Design the large gear that drives a robot's base reducer. It sits on the reducer's centre gear, whose flange has a Ø76 spigot 3.5 mm high and six M6 threads on a 98 mm circle. Take that flange as zero. The driving pinion has 28 teeth of module 2, stands 126 mm off the axis, and has its teeth from 5 to 23 mm. A ball bearing of 80 × 100 × 10 mm steadies the gear from 25 to 35 mm. A fixed Ø60 sleeve passes through the middle, and the gear goes in through a Ø208 opening. The pinion brings 25 N m at peak, and the gear turns at up to 1140 rpm in grease. The shop can't grind teeth. 300 are made a year.

The centre distance fixes 98 teeth: 2 × (28 + 98) / 2 = 126 mm. The tip circle is Ø200 and passes the opening with 4 mm all round.

The peak tooth force is 25 / 0.028 = 890 N over a 16 mm face. Flank stress is about 190 × 2.5 × √(890 / (16 × 56) × 4.5 / 3.5) = 540 MPa before dynamic factors. Tempered 42CrMo4 bears that without a later quench, so nothing distorts and no teeth need grinding. The blank is turned and drilled, the bearing seat and pilot are ground, and the teeth are hobbed last, true to both.

The bore is Ø64, 2 mm clear of the sleeve. A Ø85 shoulder meets only the bearing's inner ring. The bearing overlaps the screws, so their heads are sunk 7 mm and the bearing is pressed on after they are tight.

CAD program (build123d, mm):

```python
"""J1 wheel."""

import math
from typing import NamedTuple
from build123d import *

K5 = 0.01
PITCH = {3: 0.5, 4: 0.7, 5: 0.8, 6: 1, 8: 1.25, 10: 1.5, 12: 1.75, 16: 1.5}
TAP_DRILL = {3: 2.5, 4: 3.3, 5: 4.2, 6: 5, 8: 6.8, 10: 8.5, 12: 10.2, 16: 14.5}
CLEAR = {3: 3.4, 4: 4.5, 5: 5.5, 6: 6.6, 8: 9, 10: 11, 12: 13.5}
SINK = {3: 6, 4: 8, 5: 10, 6: 11, 8: 15, 10: 18, 12: 20}
KEYS = {22: (6, 28, 3.5, 2.8), 14: (5, 12, 3, 2.3), 12: (4, 10, 2.5, 1.8)}  # DIN 6885 by shaft: width, length, depth in shaft and hub
POINT = 0.18  # height of a drill's point, in diameters
WAYS = {"+X": (1, 0, 0), "-X": (-1, 0, 0), "+Y": (0, 1, 0), "-Y": (0, -1, 0), "+Z": (0, 0, 1), "-Z": (0, 0, -1)}
ADD = Mode.ADD
CUT = Mode.SUBTRACT


def plane(way, level=0, at=(0, 0)):
    """The plane that looks along way, at that level; at gives the other two coordinates in the order x, y, z."""
    u, v = at
    origin = {"X": (level, u, v), "Y": (u, level, v), "Z": (u, v, level)}[way[1]]
    return Plane(origin, x_dir=(0, 1, 0) if way[1] == "X" else (1, 0, 0), z_dir=WAYS[way])


def places(way, level, spots):
    return [Location(plane(way, level, spot)) for spot in spots]


def polar(radius, degrees, at=(0, 0)):
    return at[0] + radius * math.cos(math.radians(degrees)), at[1] + radius * math.sin(math.radians(degrees))


def circle(pcd, count, at=(0, 0), start=None):
    """A bolt circle; it straddles the centre lines unless start is given."""
    return [polar(pcd / 2, (180 / count if start is None else start) + 360 * k / count, at) for k in range(count)]


def outline(on, points):
    """A closed sketch through points; a third number rounds that corner."""
    with BuildSketch(on) as sketch:
        Polygon(*[p[:2] for p in points], align=None)
        for u, v, *radius in points:
            if radius and radius[0]:
                fillet(sketch.vertices().sort_by_distance((u, v, 0))[0], radius[0])
    return sketch.sketch


def across(axis, level=0):
    """The sketch plane square to an axis, whose coordinates are the other two in the order x, y, z."""
    return {"X": Plane.YZ.offset(level), "Y": Plane.XZ.offset(-level), "Z": Plane.XY.offset(level)}[axis]


def prism(axis, points, start, end, mode=ADD, taper=0):
    """An outline drawn at start and extruded along an axis to end."""
    way = ("+" if end > start else "-") + axis
    extrude(outline(across(axis, start), points), abs(end - start), dir=WAYS[way], taper=taper, mode=mode)


def slab(axis, u0, u1, v0, v1, start, end, radius=0, mode=ADD, taper=0):
    prism(axis, [(u0, v0, radius), (u1, v0, radius), (u1, v1, radius), (u0, v1, radius)], start, end, mode, taper)


def turned(profile, axis="Z", at=(0, 0), mode=ADD):
    """Revolves corners (diameter, level, radius if any) about an axis."""
    base = plane("+" + axis, 0, at)
    half = Plane(base.origin, x_dir=base.x_dir, z_dir=-base.y_dir)
    revolve(outline(half, [(d / 2, *rest) for d, *rest in profile]), Axis(base.origin, base.z_dir), mode=mode)


def rod(d, start, end, axis="Z", at=(0, 0), mode=ADD, bore=0):
    turned([(bore, start), (d, start), (d, end), (bore, end)], axis, at, mode)


class Holes(NamedTuple):
    """Holes from level into the metal. kind: drill, tap or ream; sink: diameter and depth of a counterbore; clear: how far above level it begins."""
    way: str
    level: float
    spots: list
    d: float
    depth: float
    kind: str = "drill"
    through: bool = False
    sink: tuple = None
    clear: float = 0

    def pilot(self):
        """Diameter and depth of the drilled hole."""
        d, more = {"tap": (TAP_DRILL.get(self.d), 2.5 * PITCH.get(self.d, 0)), "ream": (self.d - 0.2, 1), "drill": (self.d, 0)}[self.kind]
        return d, self.depth + more * (not self.through)

    def cut(self):
        d, depth = self.pilot()
        floor = [(0, -depth - POINT * d * (not self.through)), (d, -depth)] if self.kind == "drill" or not self.through else [(0, -depth)]
        wall = [(d, -self.depth), (self.d, -self.depth)] if self.kind != "drill" and not self.through else [(self.d, -depth)] * (self.kind != "drill")
        mouth = [(self.d, -self.sink[1]), (self.sink[0], -self.sink[1]), (self.sink[0], self.clear)] if self.sink else [(self.d, self.clear)]
        with BuildPart() as tool:
            turned([*floor, *wall, *mouth, (0, self.clear)])
        add([tool.part.moved(place) for place in places(self.way, self.level, self.spots)], mode=CUT)

    def seats(self):
        """Where the heads of its screws bear."""
        return places(self.way, self.level - sum(WAYS[self.way]) * (self.sink[1] if self.sink else 0), self.spots)

    def threads(self):
        ends = lambda spot: [list(plane(self.way, self.level, spot).offset(-depth).origin) for depth in (self.sink[1] if self.sink else 0, self.depth)]
        return [{"male": False, "d": self.d, "pitch": PITCH[self.d], "from": ends(s)[0], "to": ends(s)[1]} for s in self.spots if self.kind == "tap"]


def bolted(way, level, spots, d, depth, sink=0, **more):
    """Clearance holes for screws of size d, counterbored if sink is given."""
    return Holes(way, level, spots, CLEAR[d], depth, through=True, sink=(SINK[d], sink) if sink else None, **more)


def machine(*features):
    for feature in features:
        feature.cut()


def keyway(shaft, start, end):
    """The keyway of a hub, toward +x."""
    width, _, _, depth = KEYS[shaft]
    slab("Z", 0, shaft / 2 + depth, -width / 2, width / 2, start, end, mode=CUT)


J1_MODULE = 2
J1_WHEEL_TEETH = 98
J1_BEARING = (80, 100, 10)


def broken(profile, size=0.5):
    """A section (diameter, level) with a lead-in chamfer on every outer corner."""
    points = [Vector(d / 2, z) for d, z in profile]
    sense = sum(a.cross(b).Z for a, b in zip(points, points[1:] + points[:1]))
    section = []
    for before, corner, after in zip(points[-1:] + points, points, points[1:] + points[:1]):
        a, b = corner - before, after - corner
        sharp = corner.X > 0 and a.cross(b).Z * sense > 0 and abs(a.dot(b)) < 1e-6 and min(a.length, b.length) > 2.2 * size
        section += [corner - a.normalized() * size, corner + b.normalized() * size] if sharp else [corner]
    return [(round(2 * p.X, 3), round(p.Y, 3)) for p in section]


def spur(module, teeth, level, backlash):
    """The outline of an involute gear of 20 degrees, with a tooth toward +x."""
    pitch = module * teeth / 2
    base, tip, root = pitch * math.cos(math.radians(20)), pitch + module, pitch - 1.25 * module
    involute = lambda r: math.tan(a := math.acos(min(base / r, 1))) - a
    half = lambda r: math.degrees((math.pi * module / 2 - backlash) / (2 * pitch) + involute(pitch) - involute(r))
    low = max(base, pitch - 0.9 * module)
    foot = half(low) + math.degrees(0.22 * module / root)
    with BuildLine() as tooth:
        for side in (-1, 1):
            Line(polar(root, side * foot), polar(low, side * half(low)))
            ThreePointArc(*[polar(r, side * half(r)) for r in (low, pitch, tip)])
        Line(polar(tip, -half(tip)), polar(tip, half(tip)))
        Line(polar(root, foot), polar(root, 360 / teeth - foot))
    with BuildSketch(Plane.XY.offset(level)) as gear:
        make_face([edge.rotate(Axis.Z, 360 * k / teeth) for k in range(teeth) for edge in tooth.edges()])
    return gear.sketch


class Teeth(NamedTuple):
    module: float
    count: int
    start: float
    end: float

    def outside(self):
        return self.module * (self.count + 2)

    def backlash(self):
        return 0.02 * self.module

    def cut(self):
        with BuildPart() as gaps:
            rod(self.outside() + 2, self.start - 0.5, self.end + 0.5)
            extrude(spur(self.module, self.count, self.start - 1, self.backlash()), self.end - self.start + 2, mode=CUT)
        add(gaps.part, mode=CUT)


def lathe_piece(section, *features, key=None):
    """A revolved section with its teeth, holes and keyway."""
    with BuildPart() as piece:
        turned(section)
        machine(*features)
        if key:
            keyway(*key)
    return piece.part


J1_WHEEL_PILOT = 76
J1_WHEEL_SEAT = J1_BEARING[0] + K5
J1_WHEEL_BOLTS = circle(98, 6)
J1_WHEEL_TEETH_CUT = Teeth(J1_MODULE, J1_WHEEL_TEETH, 6, 22)
J1_WHEEL_SCREWS = bolted("+Z", 22, J1_WHEEL_BOLTS, 6, 22, 7)
J1_WHEEL = broken([(64, 4), (J1_WHEEL_PILOT, 4), (J1_WHEEL_PILOT, 0), (112, 0), (112, 6), (J1_WHEEL_TEETH_CUT.outside(), 6), (J1_WHEEL_TEETH_CUT.outside(), 22), (85, 22), (85, 25),
                   (J1_WHEEL_SEAT, 25), (J1_WHEEL_SEAT, 35), (64, 35)])

result = lathe_piece(J1_WHEEL, J1_WHEEL_TEETH_CUT, J1_WHEEL_SCREWS)
```
